End shield at the encoder end of a 96 mm square servo motor; 20,000 a year, IP64, about 110 °C. Datum: front face and shaft axis, y up.

- Stack in front: 87 mm seat, 3 mm deep. M5 tie screws at (42, 23.5) and its quarter turns, 13.5 mm in, 5 kN each. 2 mm pin at (-11, -44.2), 7 mm in.
- Winding: fills 79 mm diameter to 12.1 mm. At the top, the eye for the brake's leads reaches 42.2 mm from the axis and ends 1 mm short of the front face; their sleeve reaches 40.7 mm from the axis, 11 mm in.
- Bearing: 35 × 11 mm from 15 mm, sliding, with a 4.5 mm, 82 N spring behind. A 22 mm coupling passes through.
- Encoder module at 39 mm: 70 mm bore, four M3 at radius 38.5, ±38° from level each side; 3 mm dowel at 175°; O-ring 82 × 1.5.
- Connector: 49 mm up, 19.5 mm back; M3 on a 22 mm square, 18 mm lead hole.
- M4 earth terminal, clear of the leads.
- Floating 4.6 × 6 mm sensor plug: radius 28, 190°, held at 35 to 38.5 mm.

Bearing, encoder, connector and stack all meet here, so one piece should hold them in line. At 20,000 a year I die-cast it in A380 and machine only the fits, the joint faces, the pad and the holes.

The front stays open for the winding and leads. A 3.5 mm web at the rear carries the bearing's hub, whose wall is 4 mm, and ribs tie the hub to the outer wall. The spring rests on a 3 mm lip with a 24 mm hole, which leaves the coupling 1 mm all round.

The front spigot is 86.92 mm across and 2.5 mm long, so the faces meet before it bottoms in its seat. Cored lobes keep the walls even but break it into arcs. It therefore only centres, and the seal must lie on the end face. The top lobe must stay: it clears the eye for the brake's leads, which the spigot's 83 mm bore alone would hit.

The tie screws get 15.5 mm of thread, 2 mm more than they reach. A flat pad on top takes the connector, and a boss inside takes the earth screw.

The model, in FreeCAD:

```python
"""Rear shield."""

import math

import FreeCAD as App
import Part
from FreeCAD import Vector

FRAME = 96
HOUSING_LENGTH = 54
MIDDLE_LENGTH = 21
STACK_LENGTH = 105
REAR_LENGTH = 39
STACK_AT = HOUSING_LENGTH + MIDDLE_LENGTH
REAR_AT = STACK_AT + STACK_LENGTH
BODY_SECTION = (60, 8, 2)  # width of the flats, radius in the corner channels, radius of the edges
STOCK = 0.5  # left on faces that are machined
DRAFT_LONG = 0.8
DRAFT = 1.5
DRAFT_RIB = 3
CORNER, LEAD_IN = 1.5, 0.5  # cast fillets, chamfers on fits
PLAY = 0.08
WEB, RIB = 4, 3
CORE_D, LOBE_REACH = 6.8, 44.5  # cored holes and lobes that keep the walls even
REAR_LOBES = [(-26, -13.5), (-8.5, 8.5), (13.5, 19.3)]
SCREW_OUT, SCREW_ASIDE = 42, 23.5
PITCH = {2.5: 0.45, 3: 0.5, 4: 0.7, 5: 0.8, 6: 1}
TIE_THREAD = 15.5
DOWEL_D = 3
DOWEL_DEPTH = 7
SPRING_PIN_D = 2
DOWEL_AT = (-11, -44.2)
REGISTER_D, REGISTER_LENGTH, ROOM_D = 87, 3, 83  # the stack's seat: diameter and depth; diameter of the room inside the spigot
GROOVE_DEPTH = 1.15
GROOVE_WIDTH = 2
REAR_BEARING, REAR_BEARING_AT = (15, 21.4, 35, 11), 195  # 6202, floating
SPRING_ROOM = 4.5
SOCKET_WINDOW = (4.6, 6)
PLUG_WEB = 3.5
PLUG_FLOAT = 0.3
PAD_WIDTH, PAD_TOP = 48, 49
REAR_BEVEL_D, REAR_BEVEL = 101, 20  # the corners fall away from this circle at this angle
REAR_HUB_D, REAR_HUB_AT, REAR_LIP, REAR_LIP_D = 43, 14, 3, 24
EARTH_R, EARTH_ANGLE, EARTH_BOSS_TOP, EARTH_THREAD = 31, -10, 25, 8.5
SENSOR_WAY_R, SENSOR_WAY_ANGLE = 28, 190
CUP_PILOT_D, CUP_PILOT, CUP_SEAL_D = 70, 2, 82
CONNECTOR_AT = 19.5
BASE_PITCH = 22
LEAD_HOLE = 18
BASE_THREAD = 7
FLUTE_R = 38.5
SCREW_FLUTE = 38
PLAIN_FLUTE = 5
CUP_THREAD = 8


def polar(r, angle, aside=0):
    a = math.radians(angle)
    return (r * math.cos(a) - aside * math.sin(a), r * math.sin(a) + aside * math.cos(a))


def slope(length, angle):
    return length * math.tan(math.radians(angle))


QUARTERS = (0, 90, 180, 270)
TIE_SCREWS = [polar(SCREW_OUT, a, SCREW_ASIDE) for a in QUARTERS]
SCREW_FLUTES = [SCREW_FLUTE, 180 - SCREW_FLUTE, 180 + SCREW_FLUTE, -SCREW_FLUTE]
PLAIN_FLUTES = [PLAIN_FLUTE, 180 - PLAIN_FLUTE]
CUP_SCREWS = [polar(FLUTE_R, a) for a in SCREW_FLUTES]
CUP_DOWEL = polar(FLUTE_R, PLAIN_FLUTES[1])
EARTH_AT = polar(EARTH_R, EARTH_ANGLE)
BASE_SCREWS = [(i * BASE_PITCH / 2, j * BASE_PITCH / 2) for i in (-1, 1) for j in (-1, 1)]


def outline(points, z=0):
    """A closed outline; a point's third number rounds that corner."""
    corners = []
    for i, point in enumerate(points):
        corner = Vector(point[0], point[1], z)
        if len(point) == 2:
            corners.append((corner,))
            continue
        radius = point[2]
        previous, following = points[i - 1], points[(i + 1) % len(points)]
        before = (Vector(previous[0], previous[1], z) - corner).normalize()
        after = (Vector(following[0], following[1], z) - corner).normalize()
        half = before.getAngle(after) / 2
        reach = radius / math.tan(half)
        middle = corner + (before + after).normalize() * (radius / math.sin(half) - radius)
        corners.append((corner + before * reach, middle, corner + after * reach))
    edges = []
    for i, corner in enumerate(corners):
        if len(corner) == 3:
            edges.append(Part.Arc(*corner).toShape())
        edges.append(Part.LineSegment(corner[-1], corners[(i + 1) % len(corners)][0]).toShape())
    return Part.Wire(edges)


def turned(points):
    """A solid of revolution from half a section, as radius and z."""
    wire = outline(points).rotated(Vector(0, 0, 0), Vector(1, 0, 0), 90)
    return Part.Face(wire).revolve(Vector(0, 0, 0), Vector(0, 0, 1), 360)


def band(inner_d, outer_d, z0, z1):
    """A plain ring."""
    return turned([(inner_d / 2, z0), (outer_d / 2, z0), (outer_d / 2, z1), (inner_d / 2, z1)])


def drafted(section, z, amount, taper):
    """A drafted solid; section(inset, z) draws its outline."""
    return Part.makeLoft([section(0, z), section(slope(abs(amount), taper), z + amount)], True, True)


def body_corners(flat, channel_r, edge_r, inset=0):
    out, side = FRAME / 2 - inset, flat / 2 - inset
    corner = [(out, side, edge_r - inset), (side, side, channel_r + inset), (side, out, edge_r - inset)]
    return [(*polar(x, a, y), r) for a in QUARTERS for x, y, r in corner]


def body_section(inset, z):
    return outline(body_corners(*BODY_SECTION, inset), z)


def pad_section(inset, z):
    low, high = PAD_TOP - 3.2 + inset, PAD_TOP + 0.8 - inset
    foot = (PAD_WIDTH + 4) / 2 - inset / math.tan(math.radians(30))
    top = foot - (high - low) / math.tan(math.radians(60))
    return outline([(-foot, low), (foot, low), (top, high), (-top, high)], z)


def circles(places, d, z, amount, taper):
    """Drafted round pins."""
    length = abs(amount)
    return [Part.makeCone(d / 2, d / 2 - slope(length, taper), length, Vector(x, y, z), Vector(0, 0, amount))
            for x, y in places]


def spokes(angles, r0, r1, width, z, amount, taper):
    """Round-ended bars between two radii."""
    def bar(angle):
        def section(inset, z):
            h = width / 2 - inset
            a, b, tip, c, d, end = [Vector(*polar(r, angle, aside), z) for r, aside in (
                (r0, -h), (r1, -h), (r1 + h, 0), (r1, h), (r0, h), (r0 - h, 0))]
            return Part.Wire([Part.LineSegment(a, b).toShape(), Part.Arc(b, tip, c).toShape(),
                              Part.LineSegment(c, d).toShape(), Part.Arc(d, end, a).toShape()])
        return drafted(section, z, amount, taper)
    return [bar(angle) for angle in angles]


def rounded_block(r, angle, aside, length, width, radius, z, amount, taper):
    """A drafted block with rounded corners, its length along the radius."""
    def section(inset, z):
        return outline([(*polar(r + i * (length / 2 - inset), angle, aside + j * (width / 2 - inset)), radius - inset)
                        for i, j in ((-1, -1), (1, -1), (1, 1), (-1, 1))], z)
    return drafted(section, z, amount, taper)


def lobes(spans, z, amount, taper):
    """Where a shield's room reaches out behind each flat."""
    return [rounded_block(LOBE_REACH - 9, angle, (a + b) / 2, 18, b - a, 2.2, z, amount, taper)
            for a, b in spans for angle in QUARTERS]


def plug_window(r, angle, z, amount, taper):
    """The narrow end of the cored window in which a plug floats."""
    length, width = [side + 2 * PLUG_FLOAT for side in SOCKET_WINDOW]
    return rounded_block(r, angle, 0, length, width, 0.6, z, amount, taper)


def drill_depth(size, thread):
    return thread + 2.5 * PITCH[size]


def blind_hole(d, depth):
    """A drilled hole with its point, along +z."""
    return turned([(0, 0), (d / 2, 0), (d / 2, depth), (0, depth + slope(d / 2, 20))])


def tapped_hole(size, thread):
    drilled = blind_hole(size - PITCH[size], drill_depth(size, thread))
    return drilled.fuse(Part.makeCylinder(size / 2, thread)).removeSplitter()


def dowel_hole(d, drill_d):
    drilled = blind_hole(drill_d, DOWEL_DEPTH + 1.5)
    return drilled.fuse(Part.makeCylinder(d / 2, DOWEL_DEPTH + 0.5)).removeSplitter()


def from_front(places, z=0):
    return [App.Placement(Vector(x, y, z), App.Rotation()) for x, y in places]


def from_rear(places, z):
    return [App.Placement(Vector(x, y, z), App.Rotation(Vector(1, 0, 0), 180)) for x, y in places]


def on_pad(x=0, along=0):
    """A place on the rear shield's pad, with z into the metal."""
    return App.Placement(Vector(x, PAD_TOP, CONNECTOR_AT + along), App.Rotation(Vector(1, 0, 0), 90))


def placed(shape, places):
    return [shape.transformed(place.toMatrix()) for place in places]


SPRING_FLOOR = REAR_BEARING_AT + REAR_BEARING[3] + SPRING_ROOM - REAR_AT


def rear_shield_casting():
    nose, back, web = -REGISTER_LENGTH - STOCK, REAR_LENGTH + STOCK, REAR_LENGTH - WEB
    register, room, hub = REGISTER_D / 2 + STOCK, ROOM_D / 2, REAR_HUB_D / 2
    bore, floor, lip = (REAR_BEARING[2] - STOCK) / 2, SPRING_FLOOR - STOCK, SPRING_FLOOR + REAR_LIP
    pilot, tail = CUP_PILOT_D / 2 + STOCK, back + CUP_PILOT
    casting = drafted(body_section, -STOCK, back + STOCK, DRAFT_LONG)
    # pad for the connector
    casting = casting.fuse(drafted(pad_section, -STOCK, back + STOCK, DRAFT_LONG)).removeSplitter()
    casting = casting.cut(turned([(REAR_BEVEL_D / 2 - 1.5, back), (60, back - slope(61.5 - REAR_BEVEL_D / 2, REAR_BEVEL)),
                                  (60, back)]))
    # both spigots, the room for the leads, and the bearing's hub
    casting = casting.fuse(turned([(0, nose), (register, nose), (register + 0.2, -STOCK), (pilot + 0.2, back), (pilot, tail),
                                   (0, tail)])).removeSplitter()
    casting = casting.cut(turned([
        (0, nose), (room, nose), (room - slope(web - nose, DRAFT), web, CORNER), (hub + 0.8, web, CORNER),
        (hub, REAR_HUB_AT, 1), (bore, REAR_HUB_AT), (bore - slope(floor - REAR_HUB_AT, 2), floor, 0.8),
        (REAR_LIP_D / 2 + 0.3, floor), (REAR_LIP_D / 2, lip), (bore + 0.5, lip, CORNER), (bore + 1, REAR_LENGTH - STOCK),
        (pilot - 2.7, REAR_LENGTH - STOCK, 0.8), (pilot - 2.4, tail), (0, tail)]))
    casting = casting.cut(lobes(REAR_LOBES, nose, web - nose, DRAFT))
    # ribs, and bosses for the encoder module and the earth screw
    casting = casting.fuse(spokes((15, 165, 255, 285), hub - 1, room + 1, RIB + 1, web + 1, -10, DRAFT_RIB))
    casting = casting.fuse(spokes(SCREW_FLUTES, FLUTE_R, FLUTE_R + 3, 7.2, web + 1, -9, DRAFT_RIB))
    casting = casting.fuse(spokes(PLAIN_FLUTES[1:], FLUTE_R, FLUTE_R + 5.5, 6.2, web + 1, -8, DRAFT_RIB))
    casting = casting.fuse(circles([EARTH_AT], 9.4, web + 1, EARTH_BOSS_TOP - web - 1, DRAFT_RIB)).removeSplitter()
    casting = casting.cut(circles([EARTH_AT], 3, EARTH_BOSS_TOP, EARTH_THREAD, DRAFT_RIB))
    casting = casting.cut(plug_window(SENSOR_WAY_R, SENSOR_WAY_ANGLE, web + PLUG_WEB, -PLUG_WEB, -DRAFT_RIB))
    casting = casting.cut(circles(TIE_SCREWS, 3.8, -STOCK, 12, 2.5))
    casting = casting.cut(circles(TIE_SCREWS, CORE_D, back, -19.5, 2))
    return casting


register, nose, bore = (REGISTER_D - PLAY) / 2, LEAD_IN - REGISTER_LENGTH, REAR_BEARING[2] / 2
pilot, tail = (CUP_PILOT_D - PLAY) / 2, REAR_LENGTH + CUP_PILOT
shield = rear_shield_casting()
shield = shield.cut(turned([(0, -10), (FRAME, -10), (FRAME, 0), (register, 0), (register, nose + LEAD_IN), (register - LEAD_IN, nose),
                            (bore + LEAD_IN, nose), (bore + LEAD_IN, REAR_HUB_AT), (bore, REAR_HUB_AT + LEAD_IN), (bore, SPRING_FLOOR),
                            (0, SPRING_FLOOR)]))
shield = shield.cut(turned([(0, tail), (pilot - LEAD_IN, tail), (pilot, tail - LEAD_IN), (pilot, REAR_LENGTH), (FRAME, REAR_LENGTH),
                            (FRAME, tail + 5), (0, tail + 5)]))
shield = shield.cut(band(CUP_SEAL_D, CUP_SEAL_D + 2 * GROOVE_WIDTH, REAR_LENGTH - GROOVE_DEPTH, REAR_LENGTH))

shield = shield.cut(Part.makeBox(FRAME, 2, FRAME, Vector(-FRAME / 2, PAD_TOP, CONNECTOR_AT - FRAME / 2)))
pad_centre, inward = Vector(0, PAD_TOP, CONNECTOR_AT), Vector(0, -1, 0)
shield = shield.cut(Part.makeCylinder(LEAD_HOLE / 2, 11, pad_centre, inward))
shield = shield.cut(Part.makeCone(LEAD_HOLE / 2 + LEAD_IN, LEAD_HOLE / 2, LEAD_IN, pad_centre, inward))

shield = shield.cut(placed(tapped_hole(3, BASE_THREAD), [on_pad(*place) for place in BASE_SCREWS]))
shield = shield.cut(placed(tapped_hole(5, TIE_THREAD), from_front(TIE_SCREWS)))
shield = shield.cut(placed(tapped_hole(4, EARTH_THREAD), from_front([EARTH_AT], EARTH_BOSS_TOP)))
shield = shield.cut(placed(tapped_hole(3, CUP_THREAD), from_rear(CUP_SCREWS, REAR_LENGTH)))
shield = shield.cut(placed(dowel_hole(SPRING_PIN_D, SPRING_PIN_D - 0.1), from_front([DOWEL_AT])))
shield = shield.cut(placed(dowel_hole(DOWEL_D, DOWEL_D - 0.2), from_rear([CUP_DOWEL], REAR_LENGTH)))

result = shield.removeSplitter()
Part.show(result)
```
